- Drives a rubber track from the inside at 110 rpm; the track must run at 0.4 m/s or more.
- Track: 76 mm wide, 10 mm pitch. Teeth are 2.5 mm high, 5.3 mm wide at the root and 3.5 mm at the tip. The cords lie 1 mm outside the land between teeth. Central guide lugs, 12 mm wide, reach 5 mm past the tooth tips.
- Hub: flat 40 mm flange, 16 mm spigot, four M4 screws on a 30 mm circle. The track's middle lies 5 mm inboard of the flange's face.
- A fixed 40 mm bearing housing ends 8 mm inboard of that face.
- The screws pass through metal sleeves, 7.07 mm outside and 10 mm long, under a 42 mm clamp plate 3 mm thick.
- Peak torque 2.4 N·m. Grit, no oil.
- Needed: 400 a year, without a mould.

Acetal runs dry against rubber and cuts cleanly, so the body is turned from bar and the teeth are milled.

Twenty-six teeth give 26 × 10 × 110 / 60 = 477 mm/s. The outside radius is 260 / 2π − 1 = 40.4 mm, as the cords set the pitch. A 46 mm hollow in the back clears the housing by 3 mm all round, and 7.4 mm of wall remains between that and the lug groove. The groove is 14 mm wide and leaves 2.5 mm under the lugs.

Teeth stand only on two 12 mm rims. The waist between them lies 0.5 mm below the tooth gaps, so a short cutter finishes each rim from its own side. Gaps are 6 mm wide at the mouth, 0.35 mm clear of each flank.

The web is 10 mm thick, as long as the sleeves, so the screws clamp metal. At 15 mm radius each of four sleeves passes 2.4 / (4 × 0.015) = 40 N. A 14 mm deep dish sinks the plate and screw heads.

CAD program (CadQuery, mm):

```python
"""Sprocket. z = 0 is its inboard end and +z points outboard; the hub's flange face lies at z = 34.

TRACK_Y, SPROCKET_Y and HUB_FACE are distances from the robot's middle.
"""

import math
import cadquery as cq

TRACK_Y = 180
TOOTH_PITCH = 10
TOOTH_HIGH = 2.5
CORD = 1
GUIDE_WIDE, GUIDE_DEEP = 14, 7.5  # the groove for the lugs; its depth counts from the tips of the track's teeth
SPROCKET_TEETH = 26
SPROCKET_R = SPROCKET_TEETH * TOOTH_PITCH / math.tau - CORD
SPROCKET_WIDE, SPROCKET_RIM, SPROCKET_DISH, SPROCKET_DISH_DEEP = 58, 12, 58, 14
SPROCKET_Y = TRACK_Y - SPROCKET_WIDE / 2
GAP_DEEP, GAP_MOUTH, GAP_FLOOR, GAP_R = 3.2, 6, 3.7, 1.6
SPROCKET_WAIST, SPROCKET_GROOVE = SPROCKET_R - GAP_DEEP - 0.5, SPROCKET_R - TOOTH_HIGH - GUIDE_DEEP  # radii
HUB_FACE = 185
HUB_FLANGE = 40
HUB_PCD = 30
HUB_PILOT = 16
SLEEVE_HOLE = 7


def polar(r, angle):
    return r * math.cos(math.radians(angle)), r * math.sin(math.radians(angle))


def circle_of(d, count=4, start=45):
    return [polar(d / 2, start + 360 * k / count) for k in range(count)]


def outline(*corners):
    """A polygon. A corner's third number rounds it or, if negative, chamfers it."""
    points = [corner[:2] for corner in corners]
    sketch = cq.Sketch().polygon(points + points[:1])
    for x, y, *size in corners:
        if size and size[0]:
            vertex = sketch.reset().vertices(cq.selectors.NearestToPointSelector((x, y, 0)))
            sketch = vertex.fillet(size[0]) if size[0] > 0 else vertex.chamfer(-size[0])
    return sketch.reset()


def sprocket_gap():
    """One tooth gap, on the +x side."""
    floor, flare = SPROCKET_R - GAP_DEEP, (GAP_MOUTH - GAP_FLOOR) / GAP_DEEP / 2
    mouth = GAP_MOUTH / 2 + 2 * flare
    return outline((floor, GAP_FLOOR / 2, GAP_R), (floor, -GAP_FLOOR / 2, GAP_R), (SPROCKET_R + 2, -mouth), (SPROCKET_R + 2, mouth))


def sprocket_section():
    web, dish, wide = HUB_FACE - SPROCKET_Y, SPROCKET_WIDE - SPROCKET_DISH_DEEP, SPROCKET_WIDE
    waist, groove, cup = SPROCKET_WAIST, SPROCKET_GROOVE, HUB_FLANGE / 2 + 3
    rim = [(SPROCKET_R, 0, -0.5), (SPROCKET_R, SPROCKET_RIM), (waist, SPROCKET_RIM), (waist, (wide - GUIDE_WIDE) / 2), (groove, (wide - GUIDE_WIDE) / 2)]
    return outline((HUB_PILOT / 2, web, -0.5), (cup, web, 0.5), (cup, 0, -1), *rim, *[(x, wide - z, *edge) for x, z, *edge in rim[::-1]],
                   (SPROCKET_DISH / 2, wide, -1), (SPROCKET_DISH / 2, dish, 2), (HUB_PILOT / 2, dish))


gap = cq.Workplane("XY").placeSketch(sprocket_gap()).extrude(SPROCKET_WIDE).val()
gaps = cq.Workplane("XY").polarArray(0, 0, 360, SPROCKET_TEETH).eachpoint(lambda loc: gap.moved(loc))
holes = cq.Workplane("XY").pushPoints(circle_of(HUB_PCD)).circle(SLEEVE_HOLE / 2).extrude(SPROCKET_WIDE)

sprocket = (
    cq.Workplane("XZ")
    .placeSketch(sprocket_section())
    .revolve(360, (0, 0, 0), (0, 1, 0))
    .cut(gaps)
    .cut(holes)
)

result = sprocket
```
